- Closes the underside of an indoor serving robot and lets cooling air in.
- Datum: floor, midway between the drive wheels; y to the rear.
- It may not hang lower than 15 mm: the robot crosses 10 mm strips. Parts above reach down to z 28.
- Six spacers with M4 threads end at z 30: at (±200, ±100), (0, 165) and (0, -165).
- Tyres: 140 mm across, x 173 to 217 on both sides, moving 6.5 mm up and down.
- Castor wheels, 75 mm across, sweep 60 mm at hub height round (±146, 167) and (±146, -168). The front pair shifts 5 mm back as it drops.
- The surrounding skirt ends at z 38; inside, it is about 468 mm wide and 520 mm long.
- Wet floors, kicks, no other load. Removed for battery changes.
- 3,000 a year.

A shallow tray with many openings, 3,000 times a year, pays for an injection mould. ABS stands wet floors and kicks. Walls are 2.5 mm, and the sides flare 8°, so the pan leaves the mould easily.

The underside lies at 20 mm, twice the height of a strip. A flange at z 42 to 44.5 reaches inside the skirt, above its lower edge, and hides the gap.

Screw wells rise 10 mm to meet the spacers. The M4 heads end about 5 mm above the underside, so strips cannot catch them.

The tyres pass through 53 x 132 mm openings, with 2.5 mm left on the outboard side, the tightest place. The castors have round openings of 59.5 mm radius, about 2 mm more than the wheels sweep at the pan's level. At the front a second circle, 63.5 mm in radius and set 5 mm back, clears the dropping castor. Eighteen slots, 4 x 36 mm, let air in at front and rear.

CAD program (CadQuery, mm):

```python
"""Belly pan."""

import math
import cadquery as cq

SIDES = (1, -1)  # the robot's left (+x) and right
WALL = 2.5  # moulded covers
CORNER_R = WALL / 2  # inside corners between moulded walls
DRAFT = 1
CLEAR = {3: 3.4, 4: 4.5, 5: 5.5, 6: 6.6}  # clearance holes to ISO 273


def grid(dx, dy, x=0, y=0):
    return [(x + i * dx / 2, y + j * dy / 2) for i in SIDES for j in SIDES]


BASE_TOP, SKIRT_BOTTOM, SKIRT_WALL = 248, 38, 4
BASE_HALF, BASE_FRONT, BASE_REAR = 225, 248, 246
BOW_R, FRONT_R, REAR_R = 700, 68, 68
SIDE_TAPER, FRONT_TAPER, REAR_TAPER = 1.5, 2.7, 2.5
BULGE = 8  # bumper and wheel housings stand out by this
PAN_Z, PAN_TOP, PAN_INSET, PAN_FLARE = 20, 42, 13, 8
TYRE_W = 46
TRACK = 390
ARM_X = 146
PLATE_Z = 100
FRONT_CASTOR_Y, REAR_CASTOR_Y = -168, 167  # as far fore and aft as they can swivel in the belly pan
CASTORS = [(side * ARM_X, y) for side in SIDES for y in (REAR_CASTOR_Y, FRONT_CASTOR_Y)]
CASTOR_D = 75
CASTOR_TRAIL = 22
PAN_SCREWS = [*grid(400, 200), (0, 165), (0, -165)]
LONG_SPACER = 70


def tan(angle):
    return math.tan(math.radians(angle))


def peg(d, start, end, draft=DRAFT):
    """A drafted round along z: d across at start, growing toward end."""
    end_r = d / 2 + abs(end - start) * tan(draft)
    return (
        cq.Workplane("XZ")
        .polyline([(0, start), (d / 2, start), (end_r, end), (0, end)])
        .close()
        .revolve(360, (0, 0, 0), (0, 1, 0))
    )


def plan_curves(z, out):
    """The base's plan at a height without its right side and corners, grown by out: bow, corner, side, corner, bow, each a function of 0 to 1."""
    drop, ends = BASE_TOP - z, []
    half = BASE_HALF + drop * tan(SIDE_TAPER) + out
    for sign, reach, taper, corner in ((-1, BASE_FRONT, FRONT_TAPER, FRONT_R), (1, BASE_REAR, REAR_TAPER, REAR_R)):
        big, small = BOW_R + half - BASE_HALF, corner + half - BASE_HALF
        centre, turn = reach + drop * tan(taper) + out - big, math.asin((half - small) / (big - small))
        arc = lambda x, y, r, a, b, s=sign: lambda t: (x + r * math.sin(a + (b - a) * t), s * (y + r * math.cos(a + (b - a) * t)))
        ends.append((arc(0, centre, big, 0, turn), arc(half - small, centre + (big - small) * math.cos(turn), small, turn, math.pi / 2)))
    (front_bow, front_corner), (rear_bow, rear_corner) = ends
    side = lambda t: (half, front_corner(1)[1] * (1 - t) + rear_corner(1)[1] * t)
    return [lambda t: front_bow(2 * t - 1), front_corner, side, lambda t: rear_corner(1 - t), lambda t: rear_bow(1 - 2 * t)]


def plan(z, out, at):
    """The base's plan at height z as a wire, lying at height at."""
    points = [[cq.Vector(*curve(t), at) for t in (0, 0.5, 1)] for curve in plan_curves(z, out)]
    points += [[cq.Vector(-p.x, p.y, p.z) for p in reversed(row)] for row in points[3:0:-1]]
    return cq.Wire.assembleEdges(
        [cq.Edge.makeLine(p[0], p[2]) if k % 4 == 2 else cq.Edge.makeThreePointArc(*p) for k, p in enumerate(points)]
    )


def pan_body(inset):
    """The belly pan with its flange as a solid, so far in from its outer face."""
    flange = PAN_TOP + inset
    tub = cq.Solid.makeLoft(
        [plan(SKIRT_BOTTOM, BULGE - PAN_INSET - inset + (z - PAN_TOP) * tan(PAN_FLARE), z) for z in (PAN_Z + inset, flange + 1)],
        True,
    )
    rim = cq.Solid.extrudeLinear(
        plan(PAN_TOP + WALL, BULGE - SKIRT_WALL - 0.8 + inset, flange), [], cq.Vector(0, 0, WALL)
    )
    body = cq.Workplane(obj=tub).union(cq.Workplane(obj=rim))
    # the flange's underside is the only face with an opening: the tub's wall meets it there
    neck = body.faces().filter(lambda f: len(f.innerWires()) > 0).val().innerWires()[0]
    return (
        body.newObject(neck.Edges())
        .fillet(CORNER_R + inset)
        .faces("<Z")
        .edges()
        .fillet(CORNER_R + WALL - inset)
    )


pan = pan_body(0).cut(pan_body(WALL))

below = cq.Workplane("XY", origin=(0, 0, PAN_Z - 1))
depth = PAN_TOP - PAN_Z
pan = pan.cut(below.pushPoints(CASTORS).circle(CASTOR_TRAIL + CASTOR_D / 2).extrude(depth))
pan = pan.cut(
    cq.Workplane("XY", origin=(0, 0, PAN_Z - 1))
    .pushPoints([(side * ARM_X, FRONT_CASTOR_Y + 5) for side in SIDES])
    .circle(CASTOR_TRAIL + CASTOR_D / 2 + 4)  # a front castor swings back as it drops
    .extrude(depth)
)
pan = pan.cut(
    cq.Workplane("XY", origin=(0, 0, PAN_Z - 1))
    .pushPoints([(side * (TRACK / 2 - 2), 0) for side in SIDES])
    .box(TYRE_W + 7, 132, depth, centered=(True, True, False))
    .edges("|Z")
    .fillet(5)
)
pan = pan.cut(
    cq.Workplane("XY", origin=(0, 0, PAN_Z - 1))
    .pushPoints([(12 * i, y) for y in (-205, 200) for i in range(-4, 5)])
    .slot2D(36, 4, 90)  # air inlets
    .extrude(depth)
)

# moulded screw wells, sunk from the outer face
well_top = PLATE_Z - LONG_SPACER
boss = peg(8.6 + 3.6, well_top, PAN_Z + 1)
bore = peg(8.6, well_top - WALL, PAN_Z - 1)
hole = cq.Workplane("XY", origin=(0, 0, PAN_Z - 1)).circle(CLEAR[4] / 2).extrude(well_top - PAN_Z + 2)
for x, y in PAN_SCREWS:
    pan = (
        pan.union(boss.translate((x, y, 0)))
        .cut(bore.translate((x, y, 0)))
        .cut(hole.translate((x, y, 0)))
    )

result = pan
```
